Used pipette tips, up to 95 mm long and 7.6 mm wide at the collar, are dropped through four holes in a cover and must reach a bin under the deck. They may not stray into the bay between. Design what guides them; 200 a year.

From the deck's top face:
- The cover's underside is at 116 mm. Its four 14 mm holes stand in a row, 18 mm apart.
- The deck, 10 mm thick, has an opening of 75 x 25 mm right below. A recess up to 4 mm deep may be cut round it.
- The cover is screwed down after this part is in.
- UV-C reaches it, tips drip, and it should lift out for washing.

A straight piece of rectangular aluminium tube, 80 x 30 x 1.5 mm, spans the whole row: the holes cover 3 x 18 + 14 = 68 mm, and the tube is 77 mm long and 27 mm wide inside. Its diagonal is about 81 mm, so a 95 mm tip cannot come to lie flat across it.

At 119 mm it stands in a 3 mm recess in the deck and ends at the cover's underside. Recess and cover hold it, so it needs no fasteners and lifts out once the cover is off. Inside, nothing sticks out to catch a tip, except that the deck's opening is 1 mm smaller on each side. That step can hold a tip: its point lands there, its collar leans on the far wall, and the next tips pile up on it. The tube needs a floor only under its 1.5 mm wall, so the deck's designer is asked to widen the opening from 75 x 25 to 78 x 28 mm, with corner radii of 2 mm at most, and to cut the recess 80.4 x 30.4 mm, with corner radii of 3 mm. This leaves 1 mm of floor under the wall all round, and no step inside: the opening's edge lies 0.5 mm behind the tube's inner faces, and the tube can shift by only 0.2 mm each way, or 0.3 mm into a corner.

Sawing to length is the only shaping. Tumbling takes off the burrs, and anodising protects it against drips and cleaning.

The model, in OpenSCAD:

```openscad
// Chute. z = 0 is its foot, 3 mm below the deck's top face.

$fn = 96;

bay_h = 118;
bay_t = 2;
chute = [30, 80, 1.5];
chute_seat = 3;
corner_r = 3;
eps = 0.01;

module centred(w, h, r) {
    offset(r) square([w - 2 * r, h - 2 * r], center = true);
}

module tube(w, h, wall, length, r) {
    difference() {
        linear_extrude(length) centred(w, h, r);
        translate([0, 0, -eps])
            linear_extrude(length + 2 * eps)
                centred(w - 2 * wall, h - 2 * wall, r - wall);
    }
}

tube(chute[0], chute[1], chute[2], bay_h - bay_t + chute_seat, corner_r);
```
